One side tube of a drone's camera gimbal ends open at the front. It needs a closure against dust and grass seed that can be pulled out again.

- Tube: rectangular laminate, 25 × 20 mm outside, with a 1 mm wall and square corners.
- A cross hole through the tube begins 14.4 mm from the open end; keep clear of it.
- A motor's base lies flat against one 20 mm side and reaches 2 mm past the tube's end, so nothing may stand out beyond the tube's outline.
- No load but vibration. A dab of silicone may help to hold it.
- Every gram on the gimbal must be moved by its motors.
- Twenty a year.

Twenty small rectangular caps a year do not pay for a mould, so this one is sintered from PA12 powder and dyed black.

Its flange is 25 × 20 mm, flush with the tube, because the motor lies right alongside. It is 2 mm thick, and a 0.8 mm chamfer takes off its front edges.

The body that enters the tube measures 22.7 × 17.7 mm. That is 0.3 mm less than the bore each way: enough for sintered nylon to slide in, and thin enough for silicone to fill and later peel.

It goes in 10 mm, which keeps it square and leaves 4.4 mm to the cross hole. Inside it is hollow, with 1.6 mm walls, to save weight, and a 0.6 mm chamfer leads it into the tube.

CAD program (FreeCAD, mm):

```python
"""Side plug."""

import FreeCAD as App
import Part
from FreeCAD import Vector

TUBE_WALL = 1
PRINT_PLAY = 0.3
PLUG_FLANGE, PLUG_L = 2, 10
SIDE_W = 25
SIDE_H = 20

flange = Part.makeBox(SIDE_W, SIDE_H, PLUG_FLANGE, Vector(-SIDE_W / 2, -SIDE_H / 2, 0))
top_edges = [e for e in flange.Edges if e.CenterOfMass.z > PLUG_FLANGE - 0.01]
flange = flange.makeChamfer(0.8, top_edges)

w, h = (size - 2 * TUBE_WALL - PRINT_PLAY for size in (SIDE_W, SIDE_H))
body = Part.makeBox(w, h, PLUG_L, Vector(-w / 2, -h / 2, -PLUG_L))
bottom_edges = [e for e in body.Edges if e.CenterOfMass.z < -PLUG_L + 0.01]
body = body.makeChamfer(0.6, bottom_edges)

plug = flange.fuse(body).removeSplitter()
pocket = Part.makeBox(
    w - 3.2, h - 3.2, PLUG_L, Vector(-(w - 3.2) / 2, -(h - 3.2) / 2, -PLUG_L)
)
plug = plug.cut(pocket).removeSplitter()

result = plug
Part.show(result)
```
